A 5 mm signal lead leaves a motor's rear cover straight up, and this part must hold and seal it there (IP65). The lead's axis and the cover's flat seat, 23 mm wide, are the datums. A ferrule crimped on the lead has a 12 mm flange that lies flush in the seat. Over it goes a 1 mm rubber pad, to be squeezed to 0.8 mm, with a tapered bush 8.2 mm across at its foot and 5.8 mm high round the lead; its bore is 4.6 mm. M2.5 threads go from the seat right through the cover's wall, at 5 mm rearward and 7.5 mm to the right (seen from above, with the rear ahead), and at the point opposite. A pull of 60 N on the lead must end in this part. The cover gets hot, near 100 °C. Needed: 50,000 a year.

The pull decides the inside. A solid post, 11 mm across, comes down from the roof round the lead and ends level with the foot. Its ring face bears on the pad right over the ferrule's flange: about 40 mm², so 1.5 MPa at 60 N. The two screws share that load, 30 N each.

The post is hollowed to the bush's taper and height. Tightening the screws brings the roof down 0.2 mm on the bush's end, and this presses the rubber against lead and post together; the taper alone would close only 0.01 mm a side. Above it a 5.3 mm hole and a 1 mm collar guide the lead out.

PBT-GF30 V0 stands the heat and moulds cheaply at this volume. The body is 19 x 22 mm and 7.4 mm high, with 1.6 mm walls and 3° of draft, parted at the foot so that one core shapes the inside.

Two feet 0.8 mm high pass through the pad and set its squeeze. The screw seats are sunk to 3.4 mm, in slots open to the sides. Water can stand there and follow the threads through the cover's wall, so the screws go in with thread sealant.

CAD program (CadQuery, mm):

```python
"""Encoder outlet. The lead's axis is z, upward, and x runs to the motor's rear; z = 0 is the outlet's foot, 0.8 above the cover's seat."""

import math
import cadquery as cq

DRAFT, CORE_DRAFT = 1, 2
CLEAR = {2: 2.4, 2.5: 2.9, 3: 3.4, 4: 4.5}
PAD_T = 1
PAD_SQUEEZE = 0.2
OUTLET_WALL = 1.6
OUTLET_DRAFT = 3
OUTLET_ROOT_R = 0.4
POCKET_W = 5.8
OUTLET_FOOT_D = 4.8  # passes the pad and sets its squeeze
SIGNAL_L = 19
SIGNAL_W = 22
SIGNAL_H = 7.4
SIGNAL_R = 3
SIGNAL_EDGE_R = 1.8
SIGNAL_SCREW, SIGNAL_SEAT_Z = (5, -7.5), 3.4
SIGNAL_LEAD_D, SIGNAL_COLLAR_D, SIGNAL_COLLAR_H, SIGNAL_BUSH_D = 5, 8.6, 1, 8.2
SIGNAL_SOCKET_D = 11  # backs the bush and bears the ferrule's pull


def tan(degrees):
    return math.tan(math.radians(degrees))


def turn(point, degrees):
    """The point turned about the origin; a corner radius behind it is kept."""
    c, s = math.cos(math.radians(degrees)), math.sin(math.radians(degrees))
    return (point[0] * c - point[1] * s, point[0] * s + point[1] * c, *point[2:])


def around(points, count, start=0):
    return [turn(p, start + 360 * k / count) for k in range(count) for p in points]


SIGNAL_SCREWS = around([SIGNAL_SCREW], 2)
PAD_H = PAD_T - PAD_SQUEEZE


def rounded_block(length, width, radius, height):
    return (
        cq.Workplane("XY")
        .placeSketch(cq.Sketch().rect(length, width).vertices().fillet(radius))
        .extrude(height, taper=OUTLET_DRAFT)
    )


def screw_slots(screws, width, z):
    """Round-ended slots from each screw out through the nearer side."""
    return (
        cq.Workplane("XY")
        .workplane(offset=z)
        .pushPoints([(x, y + math.copysign(POCKET_W / 2, y)) for x, y in screws])
        .slot2D(POCKET_W + width, width, 90)
    )


def outlet_feet(screws):
    return cq.Workplane("XY").pushPoints(screws).circle(OUTLET_FOOT_D / 2).extrude(-PAD_H)


def outlet_holes(screws, seat):
    """Cored from below, through the feet and up to the screws' seats."""
    return (
        cq.Workplane("XY")
        .workplane(offset=-PAD_H)
        .pushPoints(screws)
        .circle(CLEAR[2.5] / 2 + (seat + PAD_H) * tan(DRAFT / 2))
        .extrude(seat + PAD_H, taper=DRAFT / 2)
    )


SIGNAL_ROOF = SIGNAL_H - OUTLET_WALL


def encoder_outlet_room():
    roof = cq.Workplane("XY").workplane(offset=SIGNAL_ROOF)
    slots = screw_slots(SIGNAL_SCREWS, POCKET_W + 2 * OUTLET_WALL, SIGNAL_H).extrude(-SIGNAL_H, taper=CORE_DRAFT)
    socket = roof.circle(SIGNAL_SOCKET_D / 2).extrude(-SIGNAL_ROOF, taper=DRAFT / 2)
    bush = cq.Workplane("XY").circle(SIGNAL_BUSH_D / 2).extrude(SIGNAL_ROOF, taper=OUTLET_DRAFT)
    lead = roof.circle(SIGNAL_LEAD_D / 2 + 0.15).extrude(OUTLET_WALL + SIGNAL_COLLAR_H, taper=DRAFT)
    return (
        rounded_block(SIGNAL_L - 2 * OUTLET_WALL, SIGNAL_W - 2 * OUTLET_WALL, SIGNAL_R - OUTLET_WALL, SIGNAL_ROOF)
        .faces(">Z")
        .edges()
        .fillet(OUTLET_ROOT_R)
        .cut(slots)
        .cut(socket)
        .union(outlet_holes(SIGNAL_SCREWS, SIGNAL_SEAT_Z))
        .union(bush)
        .union(lead)
    )


collar = (
    cq.Workplane("XY")
    .workplane(offset=SIGNAL_H)
    .circle(SIGNAL_COLLAR_D / 2)
    .extrude(SIGNAL_COLLAR_H, taper=30)
)
pockets = screw_slots(SIGNAL_SCREWS, POCKET_W, SIGNAL_H).extrude(SIGNAL_SEAT_Z - SIGNAL_H, taper=CORE_DRAFT)

result = (
    rounded_block(SIGNAL_L, SIGNAL_W, SIGNAL_R, SIGNAL_H)
    .faces(">Z")
    .edges()
    .fillet(SIGNAL_EDGE_R)
    .union(collar)
    .cut(pockets)
    .union(outlet_feet(SIGNAL_SCREWS))
    .cut(encoder_outlet_room())
)
```
